A casket's bed is raised by an upright screw at each end. This part tops the screw: it takes the key, and the screw hangs from it.
- Datum: upper face of a 6 mm steel plate with a 16.5 mm hole, on the screw's axis. The part turns on this face.
- The screw's plain end is 11 mm across and reaches to 2 mm below the datum. It has a 4 mm cross hole 15 mm below the datum.
- The lifting nut, with a 13.5 mm clear bore, must be stopped 24 mm below the datum.
- A fixed cover lies 12.5 mm above the datum. The end wall is 12 mm from the axis.
- Key: 5/16 in hexagon (7.94 mm), from above.
- Hanging load about 750 N. Turning the key hard against a stop gives about 2.2 kN between nut and part.
- 600 a year, zinc plated.

It is a headed bush, turned in free-cutting steel. The head, 20 mm across and 12 mm high, stays 0.5 mm under the cover. It rests on a ring between 16.5 and 20 mm, about 100 mm², so 750 N gives 7.5 MPa.

The 16 mm journal passes the plate and runs down 24 mm, where its end stops the nut. The contact ring there, inside a 0.5 mm chamfer, sees 65 MPa at 2.2 kN.

The screw enters an 11.2 mm bore, 22 mm deep, and stands against its floor. That lines up the cross holes for a 4 mm spring pin. The journal's wall is 2.4 mm, so the pin bears on it with 2,200 / (2 x 2.4 x 4) = 115 MPa.

Above the floor a hexagon of 8.05 mm is broached through to the top, 14 mm deep, after an 8.1 mm pilot bore.

The part in CadQuery (millimetres):

```python
"""Socket. Its head turns on the thrust plate. The screw stands against the floor of its plain bore, so their cross holes line up.

z = 0 is the journal's lower end; the brief's datum, under the head, lies at z = 24.
"""

import math

import cadquery as cq

CHAMFER = 0.5
SOCKET = (20, 12)
JOURNAL = (16, 24)
SOCKET_BORE = 11.2
SOCKET_GRIP = 22
PIN_D = 4
PIN_Z = 9
KEY = 8.05
KEY_PILOT = 8.1

SOCKET_LONG = JOURNAL[1] + SOCKET[1]

# journal and head
body = (
    cq.Workplane("XY")
    .circle(JOURNAL[0] / 2)
    .extrude(JOURNAL[1])
    .faces("<Z")
    .chamfer(CHAMFER)
    .faces(">Z")
    .workplane()
    .circle(SOCKET[0] / 2)
    .extrude(SOCKET[1])
)

# plain bore from below, pilot from above
body = (
    body.faces("<Z")
    .workplane()
    .hole(SOCKET_BORE, SOCKET_GRIP)
    .faces(">Z")
    .workplane()
    .hole(KEY_PILOT)
)

# hexagon for the key, with corners on the x axis
key_hole = (
    cq.Workplane("XY", origin=(0, 0, SOCKET_GRIP))
    .polygon(6, KEY / math.cos(math.pi / 6))
    .extrude(SOCKET_LONG)
)

# cross hole
pin_hole = (
    cq.Workplane("YZ", origin=(0, 0, PIN_Z))
    .circle(PIN_D / 2)
    .extrude(JOURNAL[0], both=True)
)

result = body.cut(key_hole).cut(pin_hole)
```
